- This wall closes the front of a combat robot, behind its flipping wedge, and meets opponents' weapons.
- Datum: the robot's middle (y, to its right) and axle height (z, up), in mm.
- Frame: 254 wide. Posts behind the wall, from y ±104 to ±124, take M6 screws at y ±113, z 70, 30 and -44; the lower two on each side also hold the wedge's hinge brackets. The top rail takes M6 at y -88, -40 and 66, z 75.
- The bottom rail lies in front of the wall, up to z -60, its foot at z -87. Its M6 screws come from outside at y -95, -77, 28, 77 and 95, z -73, with no access for a spanner behind.
- The wedge's rod and lugs pass through, sweeping y ±16 and z -77 to -42.
- A gauge's M6 screw passes at y -28, z -73, and its 4 mm hose in an 8 mm grommet at y -30, z 10.
- The gap behind the bottom rail is 2 mm. The side rails, also up to z -60, close its ends at y ±124.
- One a year.

Being hit is this wall's job, so it is mild steel: it dents before it cracks, and we can hammer it flat. The gap behind the rail sets 2 mm. Laser cutting gives the outline and all the holes in one go, which suits a single piece.

The upper part is 252 mm wide and covers the posts. Below z -59.5 it narrows to 206 mm and drops behind the bottom rail as a tongue, so a blow there meets the rail first.

Where the nuts sit in the frame, the wall has 6.6 mm clearance holes. Along the bottom the screws come through the rail, so the wall itself has 8.7 mm holes for M6 clinch nuts.

The slot for rod and lugs is 36 mm wide, from z -81 to -36. That leaves 2 mm at the sides and 4 mm below the sweep. Its corners have a 6 mm radius, so that a dent doesn't start a tear there.

The part in build123d (millimetres):

```python
"""Front wall, drawn flat: x is the brief's y, y is its z, and z = 0 is the outer face; the clinch nuts go on the other."""

from build123d import *

HALF_W = 127
BOTTOM = -90
TOP = 94
LEG = 30
POST = 20
ANGLE_T = 3
END_T = 2
SEAM = 0.5
POST_Y = HALF_W - ANGLE_T
BAND_TOP = BOTTOM + LEG
POST_FOOT, POST_HEAD = BOTTOM + ANGLE_T, TOP - ANGLE_T
CLEAR = {3: 3.4, 4: 4.5, 5: 5.5, 6: 6.6, 8: 9, 10: 11}
POST_SCREW_Y, POST_TOP_Z, END_TOP_Z, END_LOW_Z = 113, 70, 75, -73
FRONT_TOP_SCREWS = [(y, END_TOP_Z) for y in (-88, -40, 66)]
FRONT_LOW_SCREWS = [(y, END_LOW_Z) for y in (-95, -77, 28, 77, 95)]
CLINCH = {4: (5.4, 7.9, 2), 5: (6.4, 8.7, 2), 6: (8.7, 11, 4)}  # hole, body and height of self-clinching nuts
CLINCH_HOLE = {d: sizes[0] for d, sizes in CLINCH.items()}
HINGE_Z = -7
BRACKET_SCREW_DZ = 37
GAUGE_Y, HOSE_HOLE = -28, (-30, 10)
ROD_SLOT_W, ROD_SLOT_Z = 36, (-81, -36)  # the way of lugs and rod
SIDES = (-1, 1)
POST_SCREW_Z = (POST_TOP_Z, HINGE_Z + BRACKET_SCREW_DZ, HINGE_Z - BRACKET_SCREW_DZ)
POST_SCREWS = [(side * POST_SCREW_Y, z) for side in SIDES for z in POST_SCREW_Z]


def holes(d, points):
    with Locations(*points):
        Circle(d / 2, mode=Mode.SUBTRACT)


def rounded(corners, r):
    with BuildSketch() as sketch:
        Polygon(*corners, align=None)
        fillet(sketch.vertices(), r)
    return sketch.sketch


def end_wall_outline():
    """Full width over the posts; the tongue goes down behind the bottom rail."""
    wide, narrow, step, foot = HALF_W - 1, POST_Y - POST - 1, BAND_TOP + SEAM, POST_FOOT + 1
    return rounded([(-narrow, foot), (narrow, foot), (narrow, step), (wide, step), (wide, POST_HEAD), (-wide, POST_HEAD), (-wide, step), (-narrow, step)], 1)


with BuildPart() as wall:
    with BuildSketch():
        add(end_wall_outline())
        holes(CLEAR[6], FRONT_TOP_SCREWS + POST_SCREWS + [(GAUGE_Y, END_LOW_Z)])
        holes(CLINCH_HOLE[6], FRONT_LOW_SCREWS)
        holes(8, [HOSE_HOLE])
        with Locations((0, sum(ROD_SLOT_Z) / 2)):
            RectangleRounded(ROD_SLOT_W, ROD_SLOT_Z[1] - ROD_SLOT_Z[0], 6, mode=Mode.SUBTRACT)
    extrude(amount=END_T)

result = wall.part
```
